At the ends of a gantry's two horizontal travels, a cellular polyurethane buffer, 50 mm in diameter, must meet a flat face. This part is that face. Four of the six on each machine sit centrally on the end edge of a mild-steel plate only 12 mm thick, one on a post 20 mm wide, and one on the end of a 30 mm round bar, all of mild steel.

At the normal end of travel, 20 mm separate that mounting face from the resting buffer. The limit switch trips 5 mm further on and has to act before contact. In a runaway a buffer takes 120 J, with a peak of about 7 kN. Indoor use; 120 pieces a year.

The 12 mm plate edge would cut into a soft buffer, so a disc of the buffer's own diameter, 50 mm, spreads the load over its whole face.

Thickness is the one free size. At 10 mm, half of the 20 mm space is left: 5 mm until the limit switch trips and 5 mm to spare before contact.

On the plate edge the disc overhangs by 19 mm above and below. At 7 kN the pressure is 3.6 MPa, which bends each overhang with 19 N m. Across a section 48 mm wide and 10 mm thick that is 24 MPa, a tenth of what S235 bears.

It is laser-cut from plate and welded on. A screw head in the middle would dent the buffer, and the 12 mm edge has little room for a thread.

The part in FreeCAD (millimetres):

```python
"""Striker."""

import FreeCAD as App
import Part
from FreeCAD import Vector

BUFFER_D = 50
STRIKER_T = 10


def barrel(d, z0, z1):
    """A cylinder about z."""
    return Part.makeCylinder(d / 2, z1 - z0, Vector(0, 0, z0))


def make_striker():
    """Meets a buffer's whole face."""
    return barrel(BUFFER_D, 0, STRIKER_T)


result = make_striker()
Part.show(result)
```
